Children change three AA cells through an opening in a toy's domed back, 48 mm wide and 67.5 mm long with 3 mm corners, and EN IEC 62115 wants the lid to need a tool and to keep its screw. In mm from the middle of the bottom plate's underside (y rearward, z up), the opening runs from y = -19 to 48.5, the shell at its front edge is 1.5 thick with its underside at z = 65, the battery box below has its rim at z = 56 and side walls 45.2 apart, the cells reach z = 55.7, and an M2.5 thread waits at (0, 43) under a recess for a retaining washer 5 across and 0.5 thick. The lid must continue the back's surface and keep 69 g of cells in place in a fall; 50,000 a year.

One screw is enough if the other end hooks in. Two tabs, 6 mm wide and 1.3 mm thick, reach about 2 mm under the shell's front edge. The lid goes in tilted, drops, and is screwed at the rear.

Its skin is cut from the same surface as the back, with a gap of 0.2 mm all round, so it looks like one shell. ABS at 1.5 mm matches its neighbour.

The screw sits in a well that comes down to the box's rim at z = 56, so tightening it clamps plastic on plastic and doesn't bend the skin. The well's floor is 1.6 mm thick with a 2.7 mm hole. The washer grips the thread beneath it, and the screw stays with the lid.

Two cross ribs, 0.9 mm thick at the skin and 0.7 mm at the tip, also end at z = 56. They rest on the box's side walls and pass 0.3 mm over the cells, which therefore can't jump out of their contacts. ABS wants ribs at most 60% as thick as the 1.5 mm skin, which is 0.9 mm. At 1.2 mm they would be about 80%, and two sink lines could show across the lid's top.

CAD program (build123d, mm):

```python
"""Battery lid."""

import cmath
import math
from functools import cache
from build123d import *

DRAFT = 1.0
PIN_DRAFT = 0.6
ROOT_R, SMALL_R = 0.75, 0.4  # inside corners: half a wall, or a quarter at low ribs and beside screw heads
SLIP = 0.1  # on a fit that stands still
LUG = 1.6
BOX_INNER = (45.2, 54.5)
BOX_TOP = 56
HATCH, HATCH_GAP = (-24, 24, -19, 48.5), 0.2
LID_SCREW = (0, 43)
LID_TABS = (-8.5, 8.5)
LID_RIBS = (-7, 21)
SHELL_WALL = 1.5
HULL_R = 2.5
RIM_Z = 34
HEAD_SLANT = 42.2  # of the cheeks in plan
HEAD = [(1, -70.3, 10, 31.7), (40, -65.5, 10.5, 30.8), (58, -46, 11, 28), (66.5, -24, 9, 16)]  # z, nose y, half nose, half width
ABDOMEN = [(18, 17.5, 30), (38.6, 22.2, 4), (35.2, 69.3, 14), (18.8, 82.2, 10), (0, 85.4, 50)]
DOME_CENTRE = 46
DOME = [(RIM_Z, 1), (44, 0.985), (53, 0.93), (60.5, 0.83), (65.3, 0.69), (67.8, 0.52), (68.6, 0.33)]  # z, size of the outline there
CUT = Mode.SUBTRACT


def outline(corners, plane=Plane.XY):
    """A face inside the corners (x, y) or (x, y, radius)."""
    spots = [complex(*c[:2]) for c in corners]
    if sum((a.conjugate() * b).imag for a, b in zip(spots, spots[1:] + spots[:1])) < 0:
        corners, spots = corners[::-1], spots[::-1]
    bends = []
    for k, here in enumerate(spots):
        before, after = spots[k - 1] - here, spots[(k + 1) % len(spots)] - here
        half = abs(cmath.phase(after / before)) / 2
        radius = corners[k][2] if len(corners[k]) > 2 else 0
        reach, a, b = radius / math.tan(half), before / abs(before), after / abs(after)
        bends.append((here + a * reach, here + (a + b) / abs(a + b) * radius * (1 / math.sin(half) - 1), here + b * reach) if radius else (here,) * 3)
    edges = []
    for bend, following in zip(bends, bends[1:] + bends[:1]):
        start, middle, end, onward = [(p.real, p.imag, 0) for p in (*bend, following[0])]
        if start != end:
            edges.append(Edge.make_three_point_arc(start, middle, end))
        edges.append(Edge.make_line(end, onward))
    return plane * Face(Wire(edges))


def mirrored(half):
    return half + [(-c[0], *c[1:]) for c in reversed(half) if c[0]]


def inset(corners, by):
    """The same outline, moved inward."""
    spots = [complex(*c[:2]) for c in corners]
    inward = 1j if sum((a.conjugate() * b).imag for a, b in zip(spots, spots[1:] + spots[:1])) > 0 else -1j
    moved = []
    for k, here in enumerate(spots):
        a, b = here - spots[k - 1], spots[(k + 1) % len(spots)] - here
        a, b = a / abs(a), b / abs(b)
        spot = here + inward * by * (a + b) / (1 + (a.conjugate() * b).real)
        convex = (b / a / inward).real > 0
        moved.append((spot.real, spot.imag, *(max(r - by if convex else r + by, 0.4) for r in corners[k][2:])))
    return moved


def rectangle(x0, x1, y0, y1, radius=0):
    return [(x, y, radius) if radius else (x, y) for x, y in ((x0, y0), (x1, y0), (x1, y1), (x0, y1))]


def block(corners, z0, z1, draft=0.0, plane=Plane.XY):
    """An outline raised from z0 to z1; it narrows on the way by the draft."""
    face = outline(corners, plane.offset(z0))
    if not draft:
        return Solid.extrude(face, plane.z_dir * (z1 - z0))
    return Solid.make_loft([face.outer_wire(), outline(inset(corners, abs(z1 - z0) * math.tan(math.radians(draft))), plane.offset(z1)).outer_wire()], ruled=True)


def post(at, d, z0, z1, draft=0.0, plane=Plane.XY):
    """A round post or core pin, d across at z0; it narrows toward z1 by the draft."""
    foot = Plane(plane.from_local_coords((*at, z0)), x_dir=plane.x_dir, z_dir=plane.z_dir * (z1 - z0))
    if not draft:
        return Solid.make_cylinder(d / 2, abs(z1 - z0), foot)
    return Solid.make_cone(d / 2, d / 2 - abs(z1 - z0) * math.tan(math.radians(draft)), abs(z1 - z0), foot)


def pocket(room, axis, radius=ROOT_R):
    """A room with the edges of its floor rounded; the floor lies furthest along the axis."""
    return room.fillet(radius, room.faces().sort_by(axis)[-1].edges())


def screw_well(at, top, bottom, floor=LUG):
    """A tube that hangs from top to bottom, and its bore."""
    lean = 2 * (top - bottom) * math.tan(math.radians(DRAFT))
    return post(at, 7.8 + lean, top, bottom, DRAFT), pocket(post(at, 5.3 + lean, top, bottom + floor, DRAFT), -Axis.Z, SMALL_R)


@cache
def hull(wall=0.0):
    """Head and thorax, in flat facets; with wall, the room inside, open below."""
    slope = math.tan(math.radians(HEAD_SLANT))
    sections = [outline(mirrored([(nose, y), (side, y + (side - nose) * slope), (side, 34)]), Plane.XY.offset(z)).outer_wire() for z, y, nose, side in HEAD]
    shape = Solid.make_loft(sections, ruled=True)
    if not wall:
        return shape.fillet(HULL_R, [e for e in shape.edges() if e.center().Z > HEAD[0][0] + 0.1 and e.center().Y < 33.9])
    room = block(rectangle(-40, 40, -80, 34 - wall), -3, 70)
    for face in shape.faces():
        if face.normal_at().Z > 0.005:
            room = room.split(Plane(face).offset(-wall), Keep.BOTTOM)
    if wall < SHELL_WALL:
        return room
    return room.fillet(HULL_R - SHELL_WALL, [e for e in room.edges() if e.center().Z > 0 and e.center().Y < 33.9 - wall])


@cache
def dome(wall=0.0):
    """The abdomen's upper side; with wall, the room inside, or with a negative wall the raised spine."""
    half_width, sections = ABDOMEN[1][0], []
    for k, (z, size) in enumerate(DOME):
        (z0, size0), (z1, size1) = DOME[max(k - 1, 0)], DOME[min(k + 1, len(DOME) - 1)]
        lean = math.atan2((size0 - size1) * half_width, z1 - z0) if k else 0
        size -= wall * math.cos(lean) / (half_width - 1)
        corners = [(x * size, DOME_CENTRE + (y - DOME_CENTRE) * size, r * size) for x, y, r in mirrored(ABDOMEN)]
        sections.append(outline(corners, Plane.XY.offset(z - wall * math.sin(lean) - (wall > 0 and not k))).outer_wire())
    return Solid.make_loft(sections)


def hatch(gap=0.0):
    """The battery lid's opening."""
    return block(inset(rectangle(*HATCH, 3), gap), 75, BOX_TOP - 1, PIN_DRAFT)


@cache
def back_skin():
    with BuildPart() as skin:
        add([dome(), hull()])
        add(dome(-0.8) & block(rectangle(-7.5, 7.5, 26, 90), RIM_Z, 75, 2))  # the spine
        add([dome(SHELL_WALL), hull(SHELL_WALL)], mode=CUT)
    return skin.part


def lid_well():
    return screw_well(LID_SCREW, 73, BOX_TOP)


def lid_tab(x, z0, z1):
    return block(rectangle(x - 3, x + 3, HATCH[2] - 2.2, HATCH[2] + 2.5, 0.8), z0, z1)


@cache
def make_battery_lid():
    # Two tabs hook under the shell; two ribs rest on the box's walls and keep the cells down.
    # The ribs are 0.9 thick at the skin, 60% of it, so that no sink lines show on top
    roof, half = HEAD[-1][0] - SHELL_WALL, BOX_INNER[0] / 2 + 1
    with BuildPart() as lid:
        add(back_skin() & hatch(HATCH_GAP))
        for x in LID_TABS:
            add([lid_tab(x, roof - 1.4, roof - SLIP), lid_tab(x, roof - SLIP, roof + 0.5) & hatch(HATCH_GAP)])
        add([block(rectangle(-half, half, y - 0.45, y + 0.45), HEAD[-1][0], BOX_TOP, PIN_DRAFT) & hull(SHELL_WALL / 2) for y in LID_RIBS])
        tube, bore = lid_well()
        add(tube & dome(SHELL_WALL / 2))
        add([bore, post(LID_SCREW, 2.7, BOX_TOP, 60)], mode=CUT)
    return lid.part


result = make_battery_lid()
```
